Two of these connect the foot bow of a folding table's leg frame to its hinges. The bow is a 25 mm round tube lying across the lower end, and the joint is welded.

Heights along the part, from the bow's axis:
- 154.7 mm: a 6 mm rivet for the folding brace
- 352.2 mm: an M6 hinge bolt

Both pins run right through, parallel to the bow. The nylon saddles beside them are shaped for 25 mm tube. Above the hinge bolt is a bracket's web, 30 mm away, and the part must swing 91 degrees under it.

It carries up to 710 N along its length, and 27 N m at the rivet when a dog shoves the table endways. The finished frame is coated. 12,000 a year.

The saddles call for 25 mm round tube. A 1.2 mm wall in S235 gives a section modulus of 510 mm³, so 27 N m means 53 MPa. The pin holes lie at the sides, on the neutral axis of that bending, and cost little strength.

The lower end is coped to the bow's 12.5 mm radius, so that the weld closes on a fitted joint. The tube starts 6 mm above the bow's axis, which trims off the thin points that a full cope would leave.

At the top it runs 14 mm past the hinge bolt. This leaves 10.8 mm of metal beyond the hole. The corner of the tube's end sweeps 18.8 mm round the bolt, well clear of the web at 30 mm.

Both holes are 6.3 mm, which leaves room for the coat. They are drilled straight through in one jig, so that the two pins stay parallel. The finished piece is sawn about 360 mm long.

The model, in CadQuery:

```python
"""Left upright."""

from math import cos, radians
import cadquery as cq

HEIGHT = 790
BOARD_T, MAT_T = 18, 2  # the table's board and the mat on it
UNDER = HEIGHT - MAT_T - BOARD_T
TUBE_D, TUBE_WALL, SPLAY = 25, 1.2, 2
BOW_Z = 386
UPRIGHT_OVER = 14
COPE_FROM = 6
PIVOT_DROP = 32  # below the board
EYE_DROP = 197.5  # from the pivot to the brace's rivet
PIVOT_HOLE = 6.3
PIVOT_UP = (UNDER - PIVOT_DROP - BOW_Z) / cos(radians(SPLAY))

upright = (
    cq.Workplane("XY")
    .workplane(offset=COPE_FROM)
    .circle(TUBE_D / 2)
    .circle(TUBE_D / 2 - TUBE_WALL)
    .extrude(PIVOT_UP + UPRIGHT_OVER - COPE_FROM)
)

# cope for the bow
cope = cq.Workplane("XZ").circle(TUBE_D / 2).extrude(TUBE_D, both=True)

holes = (
    cq.Workplane("XZ")
    .pushPoints([(0, PIVOT_UP), (0, PIVOT_UP - EYE_DROP)])
    .circle(PIVOT_HOLE / 2)
    .extrude(TUBE_D, both=True)
)

result = upright.cut(cope).cut(holes)
```
